We need the upright that closes the front of a mobile robot's battery bay and props the deck above it. Datum: centre of the base plate's top, x forward, z up.

- Base plate: M5 screws from below at x = 96, y = ±60 and ±150. Castor nuts stand on the plate from x = 136 forward.
- Side walls: front faces at x = 112, M5 threads at y = ±162, z = 35 and 157. Their lower edges are at z = 9.
- A door lies on your front face from z = 19 up, with 13 mm holes round the wall screws' heads; its M5 screws pass through you into the walls at y = ±162, z = 63 and 129.
- Battery shelf: face at x = 112, M3 threads at y = ±58 and ±76, z = 14.
- Deck: underside at z = 189, M5 screws from above at x = 131, y = ±158.
- The battery, 276 wide with its underside at z = 32, slides out forward.

Each side carries 230 N up or down from the deck. Indoor use, wiped with disinfectant. 300 a year.

The battery has to pass through this piece, so it becomes a sill with two posts. The doorway is 284 mm wide, 4 mm clear on each side, and the sill ends at 31 mm, 1 mm below the battery.

It is laser-cut from 3 mm S235, folded to a Z and powder-coated. The foot turns inward, under the side walls, because outward it would meet the castor nuts. The upper flange turns outward and gives the deck a wider stance. Clinch nuts in both flanges provide the M5 threads.

The deck's 230 N acts 17.5 mm from the middle of the sheet. At the top screw hole 26.5 mm of the post's 32 mm width remains, so that is 230 × 17.5 / 39.8 = 101 MPa, well under the 235 MPa yield. The posts lie flat on the walls' flanges, and wall and door screws each have their own 5.5 mm clearance holes. The sill carries four 3.4 mm holes for the shelf.

The part in build123d (millimetres):

```python
"""Front bulkhead. A sill and two posts round the battery's doorway.

Here x, y and z are the brief's y, z and x; the origin lies in the front face, at the brief's x = 115.
"""

from build123d import *

CLEAR = {3: 3.4, 4: 4.5, 5: 5.5, 6: 6.6, 8: 9}  # clearance holes, ISO 273 medium
CLINCH = {4: 5.4, 5: 6.4}  # holes for self-clinching nuts
SHEET, BEND_R = 3, 3  # bent metal
PLATE_Z, PLATE_T = 100, 5
PLATE_TOP = PLATE_Z + PLATE_T
DECK_Z = 294
DECK_SCREW_Y = (158, 60)
FLANGE = 28
FLANGE_HOLE = 19
BULKHEAD_W, BULKHEAD_H, BULKHEAD_FOOT_Y = 348, DECK_Z - PLATE_TOP, (-150, -60, 60, 150)
NOTCH_W, NOTCH_DEPTH = 84, 24
WALL_Y = 146
WALL_SCREW_Z = (140, 262)
BATTERY_Z = 137
TRAY_SCREW_Y = (-76, -58, 58, 76)
TRAY_FLANGE_HOLE = 18
DOORWAY_W, SILL_Z = 284, BATTERY_Z - 1  # the battery slides out forward, with the deck left in place
DOOR_SCREW_Z = (168, 234)


def bent(plane, *corners, t=SHEET, r=BEND_R):
    """The section of a bent sheet, from the corners of its middle line."""
    points = [Vector(*p) for p in corners]
    ways = [(q - p).normalized() for p, q in zip(points, points[1:])]
    normals = [Vector(-w.Y, w.X) for w in ways]
    mitres = [normals[0], *[(m + n) / (1 + m.dot(n)) for m, n in zip(normals, normals[1:])], normals[-1]]
    left, right = ([p + m * (side * t / 2) for p, m in zip(points, mitres)] for side in (1, -1))
    face = Face(Wire.make_polygon(left + right[::-1]))
    for k in range(1, len(points) - 1):
        inner, outer = (left[k], right[k]) if ways[k - 1].cross(ways[k]).Z > 0 else (right[k], left[k])
        for point, radius in ((inner, r), (outer, r + t)):
            face = face.fillet_2d(radius, [face.vertices().sort_by_distance(point)[0]])
    return plane * face


def drills(d, places, depth=2 * SHEET + 2):
    """Holes through a sheet that lies within half the depth of each place."""
    return [Solid.make_cylinder(d / 2, depth, Plane(p * Pos(0, 0, -depth / 2))) for p in places]


def spots(place, points, z=0):
    return [place * Pos(x, y, z) for x, y in points]


WALL_SCREWS = [(s * (WALL_Y - SHEET + FLANGE_HOLE), z - PLATE_TOP) for s in (1, -1) for z in WALL_SCREW_Z]
DOOR_SCREWS = [(s * (WALL_Y - SHEET + FLANGE_HOLE), z - PLATE_TOP) for s in (1, -1) for z in DOOR_SCREW_Z]
TRAY_HOLE_H = (-TRAY_FLANGE_HOLE, TRAY_FLANGE_HOLE - SHEET)  # from the tray's top, in front and at the rear
BATTERY_TRAY_SCREWS = [[(y, BATTERY_Z + h - PLATE_TOP) for y in TRAY_SCREW_Y] for h in TRAY_HOLE_H]


def upright(path, width, deck_screw_y):
    """A sheet across the bay, whose last flange lies under the deck; z = 0 is the front face."""
    top = BULKHEAD_H - SHEET / 2
    with BuildPart() as sheet:
        extrude(bent(Plane.ZY, *path, (-SHEET / 2, top), (FLANGE - SHEET, top)), width / 2, both=True)
        with BuildSketch():  # a notch for cables over the battery; the doorway, cut last, takes it in whole
            with Locations((0, BULKHEAD_H)):
                RectangleRounded(NOTCH_W, 2 * NOTCH_DEPTH, 8)
        extrude(amount=FLANGE, both=True, mode=Mode.SUBTRACT)
        add(drills(CLINCH[5], [Pos(s * y, top, FLANGE_HOLE - SHEET) * Rot(90, 0, 0) for y in deck_screw_y for s in (1, -1)]), mode=Mode.SUBTRACT)
    return sheet.part


def bulkhead(deck_screw_y, *holes):
    """The foot turns in, and the flange under the deck turns out."""
    with BuildPart() as sheet:
        add(upright([(-FLANGE, SHEET / 2), (-SHEET / 2, SHEET / 2)], BULKHEAD_W, deck_screw_y))
        for d, points in ((CLEAR[5], WALL_SCREWS), *holes):
            add(drills(d, spots(Pos(), points)), mode=Mode.SUBTRACT)
        add(drills(CLINCH[5], [Pos(y, 0, -FLANGE_HOLE) * Rot(90, 0, 0) for y in BULKHEAD_FOOT_Y]), mode=Mode.SUBTRACT)
    return sheet.part


with BuildPart() as front:
    add(bulkhead(DECK_SCREW_Y[:1], (CLEAR[3], BATTERY_TRAY_SCREWS[0]), (CLEAR[5], DOOR_SCREWS)))
    with BuildSketch():
        with Locations((0, SILL_Z - PLATE_TOP)):
            RectangleRounded(DOORWAY_W, BULKHEAD_H, 3, align=(Align.CENTER, Align.MIN))
    extrude(amount=FLANGE, both=True, mode=Mode.SUBTRACT)

result = front.part
```
